When a robot joint loses power, a spring lifts this pin between the spokes of a wheel on the motor shaft and stops it. A solenoid holds the pin down while power is on.

Heights are from the motor's end plate:
- Bronze bush, 5 bore, from −5.3 to 2.7. The pin slides in it; the floor under it, with a 1.5 vent, is at −5.3.
- Wheel from 3.46 to 4.98. The pin must clear it when down and reach right through it when up. Stroke 2.6.
- Spring 3 across, standing on the floor. It is 6.5 long with the pin down and gives only 0.2 to 0.4 N.
- The solenoid's rod, 2 across, presses on the pin's top 2 beside its axis.
- A spoke strikes the pin sideways with up to 400 N.
- It must not stick or wear a groove.
- 1,200 a year.

The spring needs more length than there is under the pin, so it goes inside. A blind hole of 3.3, 6.14 deep, holds it and leaves a solid top of 1.46 for the rod and the spokes.

The pin is 7.6 long. Down, its top is at 2.66, which is 0.8 under the wheel, and its foot clears the floor by 0.36. Up, its top is at 5.26, just past the wheel, and 4.8 of its length is still guided in the bush, shortened as below.

The rod reaches 3 from the pin's axis, over the bush's rim. With the rim at 2.7 it would land there 0.04 too early, and a longer pin wouldn't help, as it is the rod that strikes. So I ask the bush's designer to shorten it from 8 to 7.8, which puts its mouth at 2.5, 0.16 below the rod.

At the bush's mouth the pin is hollow, with a section modulus of 9.6 mm³. A 400 N blow 1.72 above it gives about 72 MPa, so strength is no problem. Wear is: spokes strike the same spot, so I use 420 stainless, hardened.

An outside diameter of 4.95 leaves 0.05 of play, enough for a weak spring to move it. Both ends have 0.3 chamfers. It is turned from bar and drilled in the same clamping. The hole is finished with a flat-bottomed drill, as the point of a common one, run to full depth, would leave only 0.47 of the top in the middle.

The model, in build123d:

```python
"""Brake pin. Hollow for its spring."""

import math
from build123d import *

SHIM = 0.46
CLUTCH_SPRING_H = 3
STAR_Z = CLUTCH_SPRING_H + SHIM
GUIDE = (5, 8, 7.8)  # the bush: bore, outside, length; its rim stays below the solenoid's rod
GUIDE_Z = -5.3
PIN_L = 7.6
PIN_TOP = STAR_Z - 0.8
SPRING_D = 3
SPRING_L = 6.5
PIN_HOLLOW = (SPRING_D + 0.3, GUIDE_Z + SPRING_L - PIN_TOP + PIN_L)
DOWN = (Align.CENTER, Align.CENTER, Align.MAX)
CUT = Mode.SUBTRACT


def sin(degrees):
    return math.sin(math.radians(degrees))


def tan(degrees):
    return math.tan(math.radians(degrees))


def outline(points, plane=Plane.XY):
    """A face through corners (u, v); (u, v, c) is chamfered by c, and (u, v, "R", r) is rounded."""
    spots, edges, turns = [Vector(p[0], p[1]) for p in points], [], []
    for k, (corner, at) in enumerate(zip(points, spots)):
        back, on = (spots[k - 1] - at).normalized(), (spots[(k + 1) % len(spots)] - at).normalized()
        half = back.get_angle(on) / 2
        reach = 0 if len(corner) == 2 else corner[2] if len(corner) == 3 else corner[3] / tan(half)
        crown = at + (back + on).normalized() * corner[3] * (1 / sin(half) - 1) if len(corner) == 4 else None
        turns.append((at + back * reach, crown, at + on * reach))
    for (start, crown, end), (following, _, _) in zip(turns, turns[1:] + turns[:1]):
        if (end - start).length > 1e-6:
            edges.append(Edge.make_line(start, end) if crown is None else Edge.make_three_point_arc(start, crown, end))
        if (following - end).length > 1e-6:
            edges.append(Edge.make_line(end, following))
    return plane * Face(Wire(edges))


def turned(points, at=Location(), mode=Mode.ADD):
    """Revolves the half section (radius, z) about the z axis of at."""
    revolve(at * outline(points, Plane.XZ), Axis(at.position, Plane(at).z_dir), mode=mode)


def mouths(spots, on):
    return [on * (spot if isinstance(spot, Location) else Pos(*spot)) for spot in spots]


def bored(spots, d, depth, on=Location()):
    """Flat-bottomed or through holes, down from each spot."""
    with Locations(*mouths(spots, on)):
        Cylinder(d / 2, depth, align=DOWN, mode=CUT)


FLIP = Rot(180, 0, 0)

r, low = (GUIDE[0] - 0.05) / 2, PIN_TOP - PIN_L
with BuildPart() as pin:
    turned([(0, low), (r, low, 0.3), (r, PIN_TOP, 0.3), (0, PIN_TOP)])
    bored([(0, 0, -low)], *PIN_HOLLOW, FLIP)

result = pin.part
```
